Inside a sealed, turning drum a gearmotor has to be held still, far from its only fixed support. This piece joins the two.

- Datum: drum axis; z = 0 at the motor's mounting plate.
- Mounting plate: 52 mm disc reaching 7 mm in, behind a rim 53.975 mm across. Four radial M3 threads at z = 3.5.
- Fixed cap: 52 mm disc from z = 292.5 to 308.5. Four radial M3 threads at z = 300.5, in line with the first.
- Motor: 52 mm across, 138 long, from z = 7.
- Four flat heat pipes, 8 × 3 × 250 mm, are bonded along the outside between the screws.
- The whole must pass a 64 mm bore.
- Torque 12 N m at peak; 30 W of lasting heat must reach the heat pipes and the drum.
- Dry air. 200 a year.

Between a 52 mm motor and a 64 mm bore, with 3 mm heat pipes to fit as well, only a thin tube will do. Drawn 6061 tube of 53.975 outside and 52.375 inside gives a 0.8 mm wall. With the pipes on, it measures just under 60 mm.

The tube is sawn to 308.5 mm and drilled in a jig, with four 3.4 mm holes near each end. Nothing else needs machining. The 0.19 mm gap round motor and cap is narrow enough for a thermal filler to bridge.

The wall is ample for the torque: 12,000 / (2π × 26.6² × 0.8) = 3.4 MPa in shear. At the holes each screw carries 12 / (4 × 0.027) = 111 N, which is 46 MPa of bearing pressure on the thin wall.

Aluminium spreads the heat along the pipes, and black anodising helps the skin to radiate to the drum.

CAD program (build123d, mm):

```python
"""Motor can."""

import math
from build123d import *

CLEAR = {1.6: 1.8, 2: 2.4, 2.5: 2.9, 3: 3.4, 4: 4.5, 5: 5.5}  # ISO 273, medium
DRUM_END, SEAM = 317, 86  # from the middle
JOINER_HALF = 20.5
BULKHEAD_BOSS_H = 17
BEARING_W = 9
BEARING_DEEP = 28
CAP_L = 24
CAP_DISC = 16
CAN_D = 53.975
CAN_BORE = 52.375
CAN_SCREWS = 4
PLATE_T = 9
PLATE_RIM = 2
DOG_FLANGE = 6
DOG_HUB_L = 17
DOG_GAP = 2
DOG_L = DOG_HUB_L + DOG_FLANGE
DOG_Z = JOINER_HALF + BULKHEAD_BOSS_H + DOG_GAP - DOG_HUB_L - SEAM
MOTOR_Z = DOG_Z + DOG_L + DOG_GAP + PLATE_T
CAP_Z = DRUM_END - BEARING_DEEP - BEARING_W - CAP_L
CAN_Z = MOTOR_Z - PLATE_T + PLATE_RIM
CAN_L = CAP_Z + CAP_DISC - CAN_Z
DOWN = (Align.CENTER, Align.CENTER, Align.MAX)


def polar(radius, angle):
    return radius * math.cos(math.radians(angle)), radius * math.sin(math.radians(angle))


def facing(origin, z_dir, x_dir=None):
    """A place whose z looks along z_dir."""
    return Plane(origin=origin, x_dir=x_dir, z_dir=z_dir).location


def radial(radius, angle, z):
    """A place on a round face about z, looking outward."""
    return facing((*polar(radius, angle), z), (*polar(1, angle), 0), (0, 0, 1))


def bore(d, depth):
    Cylinder(d / 2, depth, align=DOWN, mode=Mode.SUBTRACT)


def annulus(mean_d, width):
    with BuildSketch() as band:
        Circle((mean_d + width) / 2)
        Circle((mean_d - width) / 2, mode=Mode.SUBTRACT)
    return band.sketch


CAN_SCREW_ANGLES = [45 + 360 * k / CAN_SCREWS for k in range(CAN_SCREWS)]
PLATE_SCREW_Z = (PLATE_T + PLATE_RIM) / 2
CAN_SCREW_Z = (PLATE_SCREW_Z - PLATE_RIM, CAN_L - CAP_DISC / 2)

with BuildPart() as can:
    extrude(annulus((CAN_D + CAN_BORE) / 2, (CAN_D - CAN_BORE) / 2), CAN_L)
    with Locations(*[radial(CAN_D / 2, angle, z) for z in CAN_SCREW_Z for angle in CAN_SCREW_ANGLES]):
        bore(CLEAR[3], CAN_D - CAN_BORE)

result = can.part
```
